A toy robot's white front shell needs a black strap from its buckle round the left of the waist to the side seam. Datum: x to the robot's left from its middle, z up from the floor, y forward from the seam plane.

The skin follows |x/(a - 0.04y)|^n + |y/b|^n = 1, blended between these heights (a, b, n): z 52: 38, 32.5, 3.5; z 60: 36, 31, 2.8; z 67: 31.5, 28, 2.4; z 73: 24, 22.5, 2.1. Two holes run along y at (x 15, z 62.6) and (21.5, 66.5), 2.75 mm wide at the skin and narrowing by 0.6° a side toward the rear.

The buckle's frame ends on a line from (9.3, 63.7) to (13.3, 56.7). A plate 0.8 mm high lies below, its upper edge through (13.8, 56), (24, 63) and (29, 65.5). A bead starts above at z 73.3. Children will pick at the strap; its colour must not wear off. 100,000 a year.

Black ABS, injection moulded, keeps its colour however much it is rubbed. The strap follows the skin and stands 1.4 mm off it, so it rises above the 0.8 mm plate below and reads as a belt laid over the armour. Its back keeps 0.05 mm for cement.

Two pegs, 2.62 mm wide at the skin and 2.54 mm at the tip, locate it and reach 4 mm behind the skin, with 0.06 mm round them for cement. They point along y, like the holes, although the skin curves away. The strap's edges are drafted along y too, so the whole piece leaves a plain two-part mould. The outline stays more than 1 mm clear of the plate and at least 0.3 mm clear of the buckle's frame. The outer end stops on the seam plane, so the rear shell can still come off.

The model, in CadQuery:

```python
"""Belt left. Here y runs to the rear: the robot's front is at -y."""

import math
import cadquery as cq

GLUE = 0.05  # bond line
PEG_D = 2.5  # pegs of the trim pieces
BODY = ((7.8, 36.4, 2.5, 2.5, 5), (9, 36.6, 8, 8, 5), (11.3, 37, 17, 17, 5), (16, 38, 25, 24.5, 5), (23, 38.5, 29.5, 29, 4.8),
        (32, 38.5, 32, 32, 4.5), (42, 38.5, 33, 33, 4.2), (52, 38, 32.5, 32, 3.5), (60, 36, 31, 29.5, 2.8), (67, 31.5, 28, 25, 2.4),
        (73, 24, 22.5, 20, 2.1), (77, 21, 20.5, 18, 2), (84, 25.5, 25.5, 20, 2.1), (94, 30.5, 30.5, 23, 2.3), (110, 35.5, 34.5, 25, 2.4),
        (125, 40.5, 35.5, 26, 2.9), (137, 43, 33, 26, 3.1), (147, 44, 26, 24, 3.5), (155, 43, 17, 18, 4.2), (158.7, 42.2, 8, 8, 4.2),
        (159.8, 42, 2.5, 2.5, 4.2))
STRAP = ((10.8, 64.2), (20, 69.2), (25, 71.3), (35, 72), (35, 68.5), (28.5, 67.2), (23.6, 64.4), (13.4, 57.3))
STRAP_PEGS, STRAP_T = ((15, 62.6), (21.5, 66.5)), 1.4


def polar(radius, degrees):
    return radius * math.cos(math.radians(degrees)), radius * math.sin(math.radians(degrees))


def grown(points, by):
    """The closed outline, moved outward."""
    ring = list(zip(points, [*points[1:], points[0]]))
    turn = math.copysign(1, sum(a[0] * b[1] - a[1] * b[0] for a, b in ring))
    normals = [cq.Vector(b[1] - a[1], a[0] - b[0], 0).normalized() * turn for a, b in ring]
    moves = [(m + n) * (by / (1 + m.dot(n))) for m, n in zip([normals[-1], *normals], normals)]
    return [(x + move.x, z + move.y) for (x, z), move in zip(points, moves)]


def taper(points, y0, y1, draft=1.0):
    """The outline at y0, drawn toward the front to y1 and narrowing by the draft."""
    narrow = grown(points, -abs(y1 - y0) * math.tan(math.radians(draft)))
    return (
        cq.Workplane("XZ", origin=(0, y0, 0))
        .polyline(points).close()
        .workplane(offset=y0 - y1)
        .polyline(narrow).close()
        .loft(ruled=True)
    )


def post(x, z, d, y0, y1, draft=0.6):
    """A round boss or core pin of diameter d at y0, narrowing toward y1; a negative draft widens it."""
    length = abs(y1 - y0)
    return cq.Solid.makeCone(d / 2, d / 2 - length * math.tan(math.radians(draft)), length,
                             cq.Vector(x, y0, z), cq.Vector(0, y1 - y0, 0))


def eased(rows, count):
    """Rows at even steps, on curves that pass through the given rows and never overshoot them."""
    steps = [math.dist(a[:3], b[:3]) for a, b in zip(rows, rows[1:])]
    rates = [[(v - u) / h for u, v in zip(a, b)] for a, b, h in zip(rows, rows[1:], steps)]
    slopes = [rates[0], *([2 * p * q / (p + q) if p * q > 0 else 0 for p, q in zip(a, b)] for a, b in zip(rates, rates[1:])), rates[-1]]
    run, out = [sum(steps[:i]) for i in range(len(steps) + 1)], []
    for i in range(count):
        s = run[-1] * i / (count - 1)
        k = min(sum(r <= s for r in run), len(steps)) - 1
        h, t = steps[k], (s - run[k]) / steps[k]
        out.append([(1 + 2 * t) * (1 - t) ** 2 * a + t * (1 - t) ** 2 * h * p + t * t * (3 - 2 * t) * b + t * t * (t - 1) * h * q
                    for a, b, p, q in zip(rows[k], rows[k + 1], slopes[k], slopes[k + 1])])
    return out


def hull(rows, offset=0.0):
    """The sculpted front half of the body, lofted through the rows, with its skin moved outward by offset."""
    around, draft, sections = 16, 0.04, []
    rows = eased([(z, wide, front, full) for z, wide, front, _, full in rows], 2 * len(rows) + 2)
    for k, row in enumerate(rows):
        before, after = rows[max(k - 1, 0)], rows[min(k + 1, len(rows) - 1)]
        flare, lean = ((after[c] - before[c]) / (after[0] - before[0]) for c in (1, 2))
        rise = -offset * lean / math.hypot(1, lean)
        wide, deep, points = row[1] + flare * rise + offset * math.hypot(1, flare), row[2] + offset / math.hypot(1, lean), []
        for i in range(around + 1):
            u, v = polar(1, 180 * i / around)
            v *= 0 < i < around
            reach = (abs(u) ** row[3] + v ** row[3]) ** (-1 / row[3])
            points.append(cq.Vector((wide - draft * deep * reach * v) * reach * u, -deep * reach * v, row[0] + rise))
        ways = [cq.Vector(-draft, -way, 0) * abs(points[1].y) for way in (1, -1)]
        edge = cq.Edge.makeSpline(points, tangents=ways, parameters=list(range(around + 1)), scale=False)
        sections.append(cq.Wire.assembleEdges([edge]))
    skin = next(f for f in cq.Solid.makeLoft(sections).Faces() if f.geomType() == "BSPLINE")
    rims = [e for e in skin.Edges() if abs(e.positionAt(0.5).y) < 1e-4]
    ends = [e for e in skin.Edges() if abs(e.positionAt(0.5).y) >= 1e-4]
    chords = [cq.Edge.makeLine(e.startPoint(), e.endPoint()) for e in ends]
    loops = [rims + chords, *([e, c] for e, c in zip(ends, chords))]
    flats = [cq.Face.makeFromWires(cq.Wire.assembleEdges(loop)) for loop in loops]
    return cq.Solid.makeSolid(cq.Shell.makeShell([skin, *flats])).fix()


def skin_depth(x, z):
    """How far the body's front skin lies ahead of the seam."""
    _, wide, deep, _, full = min(eased(BODY, 400), key=lambda row: abs(row[0] - z))
    return deep * (1 - (abs(x) / (wide - 0.8)) ** full) ** (1 / full)


def trim(points, pegs, thick):
    """A black strip that lies on the body's skin and is cemented by its pegs."""
    strip = taper(grown(points, 0.3), 1, -45, 0.6).cut(cq.Workplane(obj=hull(BODY, GLUE)))
    for x, z in pegs:
        strip = strip.union(cq.Workplane(obj=post(x, z, PEG_D + 0.04, 4 - skin_depth(x, z), -40, -0.6)))
    return strip.intersect(cq.Workplane(obj=hull(BODY, thick)))


result = trim(STRAP, STRAP_PEGS, STRAP_T)
```
